Four of these wheels carry and drive the two rubber tracks of a small outdoor chassis, 2,000 a year in snow and grit. Each track has a 60 mm pitch, with 11 pitches to a wheel turn, and its belt's inner face lies 3.5 mm inside the pitch line; inside it stand two rows of lugs 19 mm high, whose facing sides start 13.15 mm from the track's middle and lean back to 16 mm. Measured from that middle, outward positive, a bronze sleeve 25 mm across, knurled from −23 to +3 mm, lies in the hub from −32.5 to +6 mm with a 24 × 2.5 mm washer outside it, a cross bolt's head starts at +8.6 mm, and the wheel must stand 20 N m of drive, 700 N upward and 185 N sideways at the rim.

Eleven pitches give a pitch radius of 105.0 mm, so the rim's radius is 101.5 mm. It is 24 mm wide, which leaves 1.15 mm a side between the lugs.

Eleven pegs, 12 mm thick at a radius of 95 mm, push the lugs. They reach 24 mm to each side, at least 8 mm past the lugs' facing sides. If one peg end takes all 20 N m, it carries 210 N on a 12 mm arm, about 20 MPa.

PA6-GF30 is injection moulded round the sleeve. All pockets open to one face or the other, so a two-plate mould parting in the middle of the rim makes the wheel. The disc and web are 3 mm thick, the ribs 2.4 mm, and the pegs are cored to keep their walls even.

The disc's face is at +8 mm, so the washer lies 2 mm deep in it and the cross bolt clears. The ribs' strength under side load is still to be tested.

The part in build123d (millimetres):

```python
"""Wheel."""

import math
from build123d import *

ON_BASE = (Align.CENTER, Align.CENTER, Align.MIN)
PEGS = 11
WHEEL_R, RIM_W = 101.5, 24
WALL = 3
WHEEL_DRAFT = 1
DISC_R, DISC_Z = 52, 8
RIB_T, RIB_DRAFT, RIB_RISE_R = 2.4, 0.75, 88
CORNER_R, ROOT_R = 1.2, 0.8
SHOULDER = 0.4  # round the pegs and the hub, where they leave the wheel's face
PEG_R, PEG_D, PEG_L = 95, 12, 24
PEG_CORE = 7.8  # cored from the inner end for an even wall
HUB_D, HUB_END = 31, -26
SPRUE_R, SPRUE_PAD = 18.5, 3.2  # the melt comes in at the end of a rib on the hub, where nothing passes
SPRUE_TURN = 180
SLEEVE_D = 25
SLEEVE_FROM, SLEEVE_TO = -32.5, 6
GROOVE_Z, GROOVE_W, GROOVE_D = -10, 3, 23


def pocket(inner_r, outer_r, floor, depth):
    """The hollow between two ribs, drafted up from its floor, with all corners rounded."""
    with BuildPart() as hollow:
        with BuildSketch(Plane.XY.offset(floor)) as outline:
            Polygon((0, 0), *(Vector(2 * outer_r, 0).rotate(Axis.Z, turn) for turn in (0, 360 / PEGS)), align=None)
            Circle(outer_r, mode=Mode.INTERSECT)
            Circle(inner_r, mode=Mode.SUBTRACT)
            with PolarLocations(WHEEL_R / 2, PEGS):
                Rectangle(WHEEL_R, RIB_T, mode=Mode.SUBTRACT)
            with PolarLocations(PEG_R, PEGS):
                Circle(PEG_D / 2 + SHOULDER, mode=Mode.SUBTRACT)
            fillet(outline.vertices(), CORNER_R)
        extrude(amount=depth)
        draft(hollow.faces().filter_by(Axis.Z, reverse=True), Plane.XY.offset(floor), -math.copysign(RIB_DRAFT, depth))
        fillet(hollow.edges().filter_by_position(Axis.Z, floor - 0.01, floor + 0.01), ROOT_R)
    return hollow.part


def wheel_blank():
    """The wheel without the room for its sleeve. The mould parts in the middle of the rim."""
    lean = math.tan(math.radians(WHEEL_DRAFT))
    edge, back = RIM_W / 2, DISC_Z - WALL
    pockets = [pocket(DISC_R, WHEEL_R - WALL, way * WALL / 2, way * edge) for way in (1, -1)]
    behind_disc = pocket(HUB_D / 2 + SHOULDER, DISC_R - WALL, back, -back - edge - 1)
    pockets.append(behind_disc.rotate(Axis.Z, 180 / PEGS))  # its ribs meet the ring between the outer ones
    with BuildPart() as wheel:
        with BuildSketch(Plane.XZ):  # hub, flat disc, and ribs that rise to the rim
            Polygon(
                (0, DISC_Z), (DISC_R, DISC_Z), (RIB_RISE_R, edge), (WHEEL_R - lean * edge, edge), (WHEEL_R, 0),
                (WHEEL_R - lean * edge, -edge), (HUB_D / 2, -edge), (HUB_D / 2 + lean * (edge + HUB_END), HUB_END), (0, HUB_END),
                align=None,
            )
        revolve(axis=Axis.Z)
        with PolarLocations(0, PEGS):
            add(pockets, mode=Mode.SUBTRACT)
        with BuildSketch():  # pegs that push the track's lugs
            with PolarLocations(PEG_R, PEGS):
                Circle(PEG_D / 2)
        extrude(amount=PEG_L, both=True, taper=WHEEL_DRAFT)
        with BuildSketch(Plane.XY.offset(-PEG_L)):
            with PolarLocations(PEG_R, PEGS):
                Circle(PEG_CORE / 2)
        extrude(amount=2 * PEG_L - WALL, taper=RIB_DRAFT, mode=Mode.SUBTRACT)
        with BuildSketch(Plane.XY.offset(HUB_END)):  # the rib that takes the sprue
            with PolarLocations(SLEEVE_D / 2, 1, SPRUE_TURN):
                SlotCenterPoint((0, 0), (SPRUE_R - SLEEVE_D / 2, 0), SPRUE_PAD)
        extrude(amount=back + ROOT_R - HUB_END, taper=-RIB_DRAFT)
        with Locations((0, 0, SLEEVE_TO)):  # the thrust washer lies sunk in the disc
            Cylinder(SLEEVE_D / 2, DISC_Z - SLEEVE_TO, align=ON_BASE, mode=Mode.SUBTRACT)
    return wheel.part


def sleeve_outside():
    """The sleeve before it is bored. Its knurl and groove key it into the wheel; the knurl is not drawn."""
    with BuildPart() as sleeve:
        with Locations((0, 0, SLEEVE_FROM)):
            Cylinder(SLEEVE_D / 2, SLEEVE_TO - SLEEVE_FROM, align=ON_BASE)
        with BuildSketch(Plane.XY.offset(GROOVE_Z)):
            Circle(SLEEVE_D / 2)
            Circle(GROOVE_D / 2, mode=Mode.SUBTRACT)
        extrude(amount=GROOVE_W / 2, both=True, mode=Mode.SUBTRACT)
    return sleeve.part


blank, sleeve = wheel_blank(), sleeve_outside()
with BuildPart() as wheel:
    add(blank)
    add(sleeve, mode=Mode.SUBTRACT)

result = wheel.part
```
